Design the fixed foot of a robot arm that turns about a vertical axis, outdoors. Datum: that axis, underside z = 0, angles from x.

- Below: a flat table, with six M8 screws coming up on a 230 mm circle from -6°.
- Main bearing: outer ring 95 mm across, underside at z = 7, eight M4 on an 83 mm circle from 112.5°.
- Fixed belt pulley round it: bore 100 mm, underside at z = 7, six M4 on a 114 mm circle from 15°.
- A pinion, 33 mm across, circles the pulley. It sweeps radii 69 to 103 mm down to z = 6, and is fitted from below at radius 85.9 mm, 60°.
- A cable socket, M20 x 1.5, on the axis, screwed in from below before the foot goes on the table. It then hangs in a 30 mm hole in the table.
- A cover ring, 250 mm across, lies on top at z = 20, with three M4 on a 230 mm circle from 90°.

The arm tilts it with up to 60 N m. Water must run out. We need 20 a year.

The bearing and the pulley must share one centre, so I cut both seats on a single upstanding ring: 95 mm inside for the bearing, 100 mm outside for the pulley, 4 mm high. Milling it from aluminium 6061 plate in one set-up keeps them true. A casting would need a pattern and the same machining.

The ring stands on a 7 mm pad, tapped M4 for both parts. At 60 N m the worst bearing screw carries 4 × 60 / (8 × 0.083) = 361 N. Elsewhere the floor is 5 mm, 1 mm below the pinion. The rim starts at radius 106 mm, clear of the sweep, and its 19 mm width takes the M8 threads.

A 38 mm window lets the pinion in from below. A 4 mm drain through the rim dips just under the floor's level, so the floor outside the pad drains. Inside the pad, water would stand up to 2 mm deep, right under the bearing, so a groove 4 mm wide crosses the pad and its ring at 225°, midway between the screws, down to the floor. Water in the window could only seep out between base and table, and up to 5 mm would stay in it. So the underside has a groove as well, 4 mm wide and 3 mm deep, from the window straight out through the rim at 60°. It leaves 6 mm of metal beside the M8 thread at 54°. Five M12 ports and a notch are also cut in the rim.

The part in OpenSCAD (millimetres):

```openscad
// Base.

$fn = 96;
eps = 0.01;

WAIST_POSE = 5;
RING_D = 95;
RING_OUTER_PCD = 83;
LEAD = 0.5;
BASE_R = 125;
BASE_H = 20;
BASE_ROOM_R = 106;
BASE_FLOOR = 5;
BASE_PCD = 230;
PAD_R = [36, 63];
PAD_Z = 7;
PILOT_R = 50;
PILOT_Z = 11;
PORT_D = 12;
PORT_Z = 11.5;
PORT_ANGLES = [for (k = [-2:2]) 264 + 9.3 * k];
DRAIN_D = 4;
DRAIN_Z = 6.5;
DRAIN_ANGLE = 150;
SOCKET_D = 20;
PINION_WINDOW = 38;
// let water out from inside the pad, and from the pinion's window
GROOVE_W = 4;
PAD_GROOVE_ANGLE = 225;
WINDOW_GROOVE_H = 3;
// the notch in the base's edge, left of the ports: wide, deep, corners
LEDGE = [26, 8, 4.5];
LEDGE_ANGLE = 222;
LEDGE_Z = 11;
WAIST_PULLEY_PCD = 114;
WAIST_COUNTER_AT = [85.9, 55];
BLOCK_ANGLE = 135;
M4_PITCH = 0.7;
M4_DEPTH = 9;

function polar(radius, angle) = [radius * cos(angle), radius * sin(angle)];

function ring_of(pcd, count, start = 0) =
    [for (k = [0:count - 1]) polar(pcd / 2, start + 360 * k / count)];

BASE_BOLTS = ring_of(BASE_PCD, 6, -6);
FLANGE_SCREWS = ring_of(BASE_PCD, 3, 90);
RING_SCREWS = ring_of(RING_OUTER_PCD, 8, BLOCK_ANGLE - 22.5);
WAIST_PULLEY_SCREWS = ring_of(WAIST_PULLEY_PCD, 6, 15);
PINION_WINDOW_AT = polar(WAIST_COUNTER_AT[0], WAIST_COUNTER_AT[1] + WAIST_POSE);

// Holes down from the face at top; right through without a depth.
module holes(points, d, top, depth = undef) {
    bottom = is_undef(depth) ? -1 : top - depth;
    for (p = points)
        translate([p[0], p[1], bottom])
            cylinder(d = d, h = top + eps - bottom);
}

// Tapped holes down from the face at top, drilled three pitches deeper.
module blind_threads(points, d, pitch, top, depth) {
    holes(points, d, top, depth);
    holes(points, d - pitch, top, depth + 3 * pitch);
}

// A radial hole through the base's wall.
module wall_hole(d, z, angle) {
    rotate([0, 0, angle])
        translate([BASE_R, 0, z])
            rotate([0, 90, 0])
                cylinder(d = d, h = 2 * (BASE_R - BASE_ROOM_R + 3), center = true);
}

// A radial groove for water.
module groove(angle, r0, r1, z0, z1) {
    rotate([0, 0, angle])
        translate([r0, -GROOVE_W / 2, z0])
            cube([r1 - r0, GROOVE_W, z1 - z0]);
}

module ledge_outline() {
    rotate(LEDGE_ANGLE)
        translate([BASE_R + LEDGE[1], 0])
            offset(r = LEDGE[2])
                offset(delta = -LEDGE[2])
                    square([4 * LEDGE[1], LEDGE[0]], center = true);
}

module base() {
    difference() {
        rotate_extrude($fn = 360)
            polygon([
                [SOCKET_D / 2, 0],
                [BASE_R, 0],
                [BASE_R, BASE_H],
                [BASE_ROOM_R, BASE_H],
                [BASE_ROOM_R, BASE_FLOOR],
                [PAD_R[1], BASE_FLOOR],
                [PAD_R[1], PAD_Z],
                [PILOT_R, PAD_Z],
                [PILOT_R, PILOT_Z],
                [RING_D / 2 + LEAD, PILOT_Z],
                [RING_D / 2, PILOT_Z - LEAD],
                [RING_D / 2, PAD_Z],
                [PAD_R[0], PAD_Z],
                [PAD_R[0], BASE_FLOOR],
                [SOCKET_D / 2, BASE_FLOOR]
            ]);

        translate([0, 0, LEDGE_Z])
            linear_extrude(BASE_H)
                ledge_outline();

        holes([PINION_WINDOW_AT], PINION_WINDOW, BASE_FLOOR);
        holes(BASE_BOLTS, 8, BASE_H);
        holes(concat(RING_SCREWS, WAIST_PULLEY_SCREWS), 4, PAD_Z);
        blind_threads(FLANGE_SCREWS, 4, M4_PITCH, BASE_H, M4_DEPTH);

        for (angle = PORT_ANGLES)
            wall_hole(PORT_D, PORT_Z, angle);  // M12 x 1.5
        wall_hole(DRAIN_D, DRAIN_Z, DRAIN_ANGLE);

        groove(PAD_GROOVE_ANGLE, PAD_R[0] - 1, PAD_R[1] + 1, BASE_FLOOR, PILOT_Z + 1);
        groove(WAIST_COUNTER_AT[1] + WAIST_POSE, WAIST_COUNTER_AT[0], BASE_R + 1, -1, WINDOW_GROOVE_H);  // in the underside
    }
}

base();
```
